Clothes in a wardrobe drawer, up to 10 kg, slide against its rear wall each time it is shut, and that wall also holds the two sides at their spacing. Measured from the drawer's lower datum, a 6 mm floor has its upper face at 24 mm and must still slide in from the rear after the box is glued, along grooves in the sides that reach from 18 to 24.5 mm; the sides reach up to 196 mm, and each has an upright rebate 15 mm long and 6 mm deep at its rear end, with 488.6 mm between the rebates' floors. Every wardrobe has two of these drawers, which makes 300 pieces a year.

The wall is a plain rectangle of 15 mm plywood, 488.6 x 171.5 mm, cut on the panel saw with no routing. Its thickness fills the sides' rebates, so the drawer's rear is flush, and its length sets the sides' spacing directly at the rebates' floors.

The lower edge stops at 24.5 mm, level with the top of the sides' grooves. That lets the floor pass underneath, and then gives a long glue line between the two. Plywood sold as 6 mm may measure 6.4 mm, and such a floor fits the grooves but would strike an edge at 24 mm by 0.4 mm; at 24.5 mm it passes with 0.1 mm to spare. A floor of just 6 mm leaves 0.5 mm under the wall, too much for glue to bridge. The floor is therefore glued in with the drawer upside down, so that it drops onto the wall's edge, and three clamps press the two together while the glue sets. The upper edge is level with the sides at 196 mm, so nothing can catch on a step.

When the drawer is shut hard, the clothes press the wall out of its rebates, and only glue resists. The joint to the floor shares that load along the whole width.

The model, in CadQuery:

```python
"""Large drawer back."""

import cadquery as cq

WIDTH, CENTRE_BAY = 2000, 754
PLY = 18
BACK_GROOVE = 6.5  # takes the thickest sheet sold as 6 mm
TONGUE = 9
PLINTH = 60
LOW_DECK = 295
GAP = 3
INNER_POST = 50
POST_LIP = 9
RAIL = 25
HALF = WIDTH / 2
POST_X = CENTRE_BAY / 2
OUTER_POST = INNER_POST - POST_LIP
TALL_INNER, TALL_OUTER = POST_X + INNER_POST + GAP, HALF - OUTER_POST - GAP
LARGE_W, LARGE_H = TALL_OUTER - TALL_INNER, LOW_DECK - RAIL - PLINTH - 2 * GAP
SLIDE = 500
SLIDE_THICK = 12.7
SLIDE_Y = PLY + 2
BOX_PLY, BOX_INSET, BOX_FLOOR, BOX_END = 15, 8, 18, SLIDE_Y + SLIDE


def box_width(w):
    return w + 2 * GAP - 2 * SLIDE_THICK


x = box_width(LARGE_W) - 2 * TONGUE
y = (BOX_END - BOX_PLY, BOX_END)
z = (BOX_FLOOR + BACK_GROOVE, LARGE_H - BOX_INSET)  # up from the top of the floor's grooves

result = (
    cq.Workplane("XY", origin=(0, y[0], z[0]))
    .box(x, y[1] - y[0], z[1] - z[0], centered=(True, False, False))
)
```
